Keeps water and fluff out of the charging socket of a mopping robot, low on its side wall.
- Socket: USB-C, mouth 8.34 x 2.56 mm with round ends. Its contact tongue begins 2 mm behind the mouth and must not be touched.
- The mouth's face lies in a notch 13.3 mm wide and 7.6 mm high, 1.8 mm behind the outside of the wall at the notch's foot and 1.6 mm at its top, as the wall leans in by 1.5°.
- The robot slides along furniture, so nothing may catch.
- Taken out and put back by hand at each charge, with no tool.
- Splashes and wet floors, indoors.
- Quantity: 100,000 a year.

The tongue leaves only 2 mm of depth to hold on to, so the grip has to come from squeeze and not from length. A plug of 8.64 x 2.86 mm, 0.3 mm larger than the mouth each way, goes in 1.8 mm and stops short of the tongue. Silicone takes that squeeze at every charge and seals as it does so.

The flap in front is 12.6 x 7 mm, which leaves about 0.3 mm to the notch all round, and 1.5 mm thick. Near one end stands a low bar, 5 mm long and 0.3 mm high, meant for a fingernail. Flap and bar together use up the 1.8 mm of depth at the notch's foot. Higher up the wall leans away, and the bar's upper end stands 0.16 mm proud of it, but no further out than the foot, so upright furniture slides past.

As drawn, the cap gives a fingernail too little hold. The bar's sides are straight, so a nail can only push it sideways, and 0.3 mm of soft rubber folds under it; nor can a nail get under the flap, which lies on the socket's face with a gap of 0.35 mm at its end. Before the cap is made, leave the bar out, cut that end of the flap back by 1 mm, and cut a step 0.6 mm high and 0.8 mm deep into its inner edge there for the nail. The flap alone then lies behind the wall over its whole height.

It is pressed in a simple two-part mould, parted at the flap's inner face. There is no tether, which keeps the mould and the wall simple, but a careless owner can lose it.

CAD program (build123d, mm):

```python
"""Socket cap."""

from build123d import *

THIN = 1.5
SOCKET = (13, 13, 7.5)
USB_C = (8.34, 2.56)

with BuildPart() as cap:
    with BuildSketch():
        RectangleRounded(SOCKET[1] - 0.4, SOCKET[2] - 0.5, 1)
    extrude(amount=-THIN)
    with BuildSketch():
        SlotOverall(USB_C[0] + 0.3, USB_C[1] + 0.3)  # plug for the USB-C mouth
    extrude(amount=1.8)
    with BuildSketch(Plane.XY.offset(-THIN)):
        with Locations((SOCKET[1] / 2 - 1.6, 0)):
            SlotOverall(5, 1.4, rotation=90)  # grip for a fingernail
    extrude(amount=-0.3)

result = cap.part
```
